Robot's outer arm: carry its connectors, controls and circuit board under the plastic cover's roof. x runs forward from the elbow axis, z up from the arm's underside.

The cover's roof rests on your upper face at z = 171.8, with screws at (4, ±29) and (100, ±26.5) that need M4 threads. Its window is 44 mm wide and reaches to x = 99 from a round end, 50 mm across, centred on the elbow axis. A stay supports you from below, with M4 threads at (37, ±15).

Through the window we need an M32 conduit fitting on the elbow axis, an 8 mm lamp, a 16 mm push button, a 15-pole D-sub and two M10 air ports. The board is 64 × 44 mm, with M3 holes 56 × 36 mm apart, and its plugs must be easy to push in. Motors fill the space below as far as x = 98 and z = 142; the nose ahead is empty. Leads run from behind to the board. The conduit tugs with about 10 N. 4,000 a year.

Under the panel, motors, fittings and leads leave no room to push plugs in, but the nose is empty. So I let one sheet do both jobs: 2.5 mm DC01, laser-cut and zinc-plated, its front bent down at x = 110.

This tab clears the motors by 12 mm and reaches down to z = 77. The board stands on four standoffs on its front, with its plugs facing forward, where a finger pushes them straight in. Above the board a 44 × 20 mm window with 6 mm corners passes the leads.

The flat part is 70 mm wide and narrows toward its rear end. A Ø32.5 hole takes the conduit fitting. The lamp, D-sub and button follow on the centre line at x = 52, 66 and 86, and the air ports sit beside the lamp at y = ±14.5, all inside the cover's window.

Four clinch nuts take the cover's screws, so nobody has to hold a nut inside the closed arm. The rear two sit only 4.8 mm from the slanting edge, where makers ask for about 6.9 mm with M4, and pressed in freely they would bulge it. The cover's rounded inner corner leaves no room to move this edge out, so the press tool has a stop on each side, no higher than the sheet, that holds the edge while they go in. Two plain holes meet the stay.

The part in CadQuery (millimetres):

```python
"""Top panel. z = 0 is its underside. The board's headers look forward from the tab into the empty nose, so that a finger pushes each plug straight in."""

import cadquery as cq

CENTRE = (0, 0)
CLEAR = {3: 3.4, 4: 4.5, 5: 5.5, 8: 9}


def both_sides(*points):
    return [(x, side * y) for x, y in points for side in (1, -1)]


CONDUIT_HOLE = 32.5
COVER_HIGH = 174.3
COVER_WALL = 2.5
PANEL_SCREWS = both_sides((4, 29), (100, 26.5))
SHEET = 2.5
BEND_R = 2.5
CLINCH_HOLE = 5.4
PANEL_HALF, TAB_X, TAB_LOW, TAB_WINDOW = 35, 110, 77, (141, 44, 20)  # the panel's front is bent down ahead of the motors, and carries the arm board; height, width and depth of its cable window
PANEL_PLAN = [(-25, 10), (-10, 28.5), (6, PANEL_HALF)]  # stops in the press tool hold the slanting edges while the rear clinch nuts go in
PANEL_Z = COVER_HIGH - COVER_WALL - SHEET
STAY_TIES = both_sides((37, 15))
WINDOW_CORNER = 6
LAMP_AT, USER_AT, BUTTON_AT = (52, 0), (66, 0), (86, 0)
AIR_PORTS = both_sides((52, 14.5))
PORT_THREAD = 10
LAMP_THREAD = 8
BUTTON_THREAD = 16
DSUB_E = dict(cut=20, screws=25, flange=31, shell=16.5, rows=(5, 5, 5), pitch=2.3)  # D-sub shell size E, 15 poles
DSUB_CUT_WIDE = 11
STANDOFF_D = 4.2
BOARD_HOLES = [(x, y) for x in (-28, 28) for y in (-18, 18)]
ARM_BOARD_AT = (0, 101)


def flipped(points):
    return [(x, -y) for x, y in points]


def moved(points, by):
    return [(x + by[0], y + by[1]) for x, y in points]


def dsub_screws(size, at=CENTRE):
    return moved(both_sides((0, size["screws"] / 2)), at)


def dsub_cutout(size, at):
    opening = (
        cq.Workplane("XY", origin=(*at, 0))
        .rect(DSUB_CUT_WIDE, size["cut"])
        .extrude(SHEET)
        .edges("|Z")
        .fillet(2)
    )
    screws = cq.Workplane("XY").pushPoints(dsub_screws(size, at)).circle(CLEAR[3] / 2).extrude(SHEET)
    return opening.union(screws)


ARM_STANDOFFS = moved(BOARD_HOLES, ARM_BOARD_AT)


def panel_blank(front):
    """The panel's flat as far as "front", with the cut-outs for its fittings."""
    plan = [*PANEL_PLAN, (front, PANEL_HALF)]
    blank = (
        cq.Workplane("XY")
        .polyline([*flipped(plan), *plan[::-1]])
        .close()
        .extrude(SHEET)
        .edges("|Z and (not >X)")
        .fillet(3)
        .cut(dsub_cutout(DSUB_E, USER_AT))
    )
    for d, at in ((CONDUIT_HOLE, [CENTRE]), (LAMP_THREAD + 0.2, [LAMP_AT]), (BUTTON_THREAD + 0.2, [BUTTON_AT]), (PORT_THREAD + 0.2, AIR_PORTS), (CLEAR[4], STAY_TIES), (CLINCH_HOLE, PANEL_SCREWS)):
        blank = blank.cut(cq.Workplane("XY").pushPoints(at).circle(d / 2).extrude(SHEET))
    return blank


bend, front, low = TAB_X - BEND_R, TAB_X + SHEET, TAB_LOW - PANEL_Z
face_origin = (TAB_X, 0, -PANEL_Z)

tab = (
    cq.Workplane("XZ")
    .moveTo(TAB_X, -BEND_R)
    .lineTo(TAB_X, low)
    .lineTo(front, low)
    .lineTo(front, -BEND_R)
    .radiusArc((bend, SHEET), -BEND_R - SHEET)
    .lineTo(bend, 0)
    .radiusArc((TAB_X, -BEND_R), BEND_R)
    .close()
    .extrude(PANEL_HALF, both=True)
    .faces("<Z")
    .edges("|X")
    .fillet(3)
)
window = (
    cq.Workplane("YZ", origin=face_origin)
    .center(0, TAB_WINDOW[0])
    .rect(*TAB_WINDOW[1:])
    .extrude(SHEET)
    .edges("|X")
    .fillet(WINDOW_CORNER)
)
standoffs = (
    cq.Workplane("YZ", origin=face_origin)
    .pushPoints(ARM_STANDOFFS)
    .circle(STANDOFF_D / 2)
    .extrude(SHEET)
)

result = panel_blank(bend).union(tab).cut(window).cut(standoffs)
```
